Between a small switch board and the flexible keypad above it, something must set the distance and join the two. Datum: centre of the board's top face.

The board is 68 x 18 mm with 2 mm corners. Four dome switches stand on it at x ±8.5 and ±25.5, on the centreline. They are 6.4 mm long at most and 0.8 mm high, with 0.25 mm of travel. The keypad has a hollow key over each, 0.5 mm deep and 13 mm square at the foot, with 3 mm corners. At rest 0.05 mm of air should remain between key and switch: less risks a held key, and more eats the travel. Presses are up to 5 N, many times a day. Spilt liquid must not creep from key to key. 1,500 pumps a year, one in each.

Thickness is the whole point. The switch is 0.8 mm high, the gap is 0.05 mm and the key's hollow gives 0.5 mm, so the spacer must be 0.8 + 0.05 - 0.5 = 0.35 mm. Polyester film holds that thickness under repeated presses, where foam would give way. Adhesive on both faces joins board and keypad.

The outline follows the board, 68 x 18 mm, so the keypad is supported all round the keys. One long slot would clear the switches too, but would leave the film loose between the keys and let liquid run along. I cut four separate openings, 13 mm square with 3 mm corners, to match the feet of the keys.

That leaves webs of 4 mm between keys, 2.5 mm along the sides and 2 mm at the ends. The part is flat and laser cut.

As drawn, the keys can't breathe: each opening is glued shut above and below, round about 120 mm³ of air. A press sinks the key's middle by 0.05 + 0.25 = 0.3 mm; if the film sinks half as far on average, over 150 mm², it displaces 22 mm³ and raises the pressure by about 0.023 N/mm². That adds roughly 0.023 x 75 = 1.7 N to the switch's own 1.6 N and dulls its click. Slots through the webs would let liquid creep from key to key, so each key must breathe down through the board, into the housing. Neither has a hole for this yet, and the spacer shouldn't be made before both do. I ask the board's designer for a 1 mm vent hole in each opening, 5 mm behind the switch's centre and clear of the tracks. I ask the housing's designer for a 2 mm hole under each vent, through the wall below the board and kept free of glue; the extra width allows for the board's play in its seat. The vent's edge lies 5.5 mm from the switch's centre and the opening's edge 6.5 mm, so the spacer clears it by 1 mm and needs no further cut.

The part in OpenSCAD (millimetres):

```openscad
// Key spacer. Adhesive film between the key board and the keypad, open under each key

$fn = 96;

KEYS_X = [for (k = [0 : 3]) 18 + 17 * k];
KEY_W = 12;
KEY_R = 2.5;
KEY_RISE = 0.5;
KEY_SPACER_T = 0.35;
PANE = [68, 18];
KEY_BOARD_X = (KEYS_X[0] + KEYS_X[3]) / 2;
BOARD_R = 2;

module rounded_rectangle(size, r) {
    offset(r = r)
        square([size[0] - 2 * r, size[1] - 2 * r], center = true);
}

linear_extrude(KEY_SPACER_T)
    difference() {
        rounded_rectangle(PANE, BOARD_R);
        for (x = KEYS_X)  // each opening also leaves room for the vent that the board needs, 1 across, 5 behind the switch's centre
            translate([x - KEY_BOARD_X, 0])
                rounded_rectangle([KEY_W + 2 * KEY_RISE, KEY_W + 2 * KEY_RISE], KEY_R + KEY_RISE);
    }
```
